Between a hopper's outlet and a vibrating tray, dust must stay in while the tray stays free. The part closes that gap. 60 a year.

Heights are from the tray cover's top, in the middle setting:

- Lower neck: a collar of 100 outside diameter, from 0 to 20. It shakes with the tray by 1.5 mm at 50 Hz, along a line 20° above level.
- Upper neck: also 100 outside, straight from 60 to 80. It can be set 14 lower or 21 higher.
- Band clamps, 10 wide, hold the part at heights 12 and 68.5. They must not creep off.
- A pipe runs down the middle, at most 100 across.
- It may pull on the tray with 25 N at most.
- For cleaning, the upper neck is uncoupled and sinks under its own weight of a few newtons.
- Food powder; 10 to 40 °C.

A plain sleeve would pass the shaking on and couldn't stretch by 21. One large round fold can, and it has no narrow pleats to collect powder.

The fold is 152 across, with a wall of only 1 mm in soft EPDM of 40 Shore A. Some 75 mm of wall lie between the cuffs, which are about 45 apart. At the highest setting they stand 66 apart, so the fold isn't pulled quite straight. I estimate 17 N of pull there, to be tested.

The cuffs are 2.8 thick, so that the clamps have something to grip. They are moulded 0.6 smaller than the necks and hold by themselves during fitting. Each has a seat 10 wide and 0.4 deep, from which its clamp can't wander. The length of 79 starts just above the cover and ends on the straight part of the upper neck.

It is pressed in a mould with a loose core, over which the soft fold is stretched off.

The model, in build123d:

```python
"""Middle bellows. Its lower end is at z = 0, which lies 0.5 above the tray cover's top.

MIDDLE_BELLOWS_Z and HOSE_Z are heights above the floor, where the cover's top is at 312.
"""

from math import sqrt
from build123d import *

NECK_R = 50
RUBBER, CUFF_GRIP = 2.5, 0.3  # a cuff is moulded smaller than the neck that it is stretched over
FOLD_WALL = 1  # in 40 Shore A, so that the fold pulls only lightly on the tray
MIDDLE_BELLOWS, MIDDLE_BELLOWS_Z = (NECK_R, 76, 20.5, 79), 312.5
HOSE_W = 10
HOSE_SEAT = 0.4
HOSE_Z = {"inlet": 770.5, "pipe": 380.5, "collar": 324, "outlet": 228}
CUT = Mode.SUBTRACT


def fold_section(neck, crest, half, length, blend):
    """Half a solid of two necks and one round fold."""
    out = neck + blend - (crest - half)
    rise = sqrt((half + blend) ** 2 - out**2)
    with BuildSketch() as section:
        with BuildLine():
            Polyline((0, 0), (0, length / 2), (neck, length / 2), (neck, rise))
            root = TangentArc((neck, rise), (crest - half + out * half / (half + blend), rise * half / (half + blend)), tangent=(0, -1))
            mirror(about=Plane.XZ)
            ThreePointArc(root @ 1, (crest, 0), ((root @ 1).X, -(root @ 1).Y))
        make_face()
    return section.sketch


def bellows(neck, crest, half, length, *seats, ribs=()):
    with BuildPart() as part:
        with BuildSketch(Plane.XZ.shift_origin((0, 0, length / 2))):
            add(fold_section(neck + RUBBER, crest, half, length, 1.5))
            with Locations((crest - 0.2, 0), *[(neck + RUBBER - 0.1, z - length / 2) for z in ribs]):
                Circle(0.5)  # parting bead, and ribs of the cuff
            with Locations(*[(neck + RUBBER, z - length / 2) for z in seats]):
                Rectangle(2 * HOSE_SEAT, HOSE_W, mode=CUT)  # seat of a hose clamp
            add(fold_section(neck - CUFF_GRIP, crest - FOLD_WALL, half - FOLD_WALL, length, 1.5 + RUBBER), mode=CUT)
        revolve(axis=Axis.Z)
    return part.part


result = bellows(*MIDDLE_BELLOWS, HOSE_Z['pipe'] - MIDDLE_BELLOWS_Z, HOSE_Z['collar'] - MIDDLE_BELLOWS_Z)
```
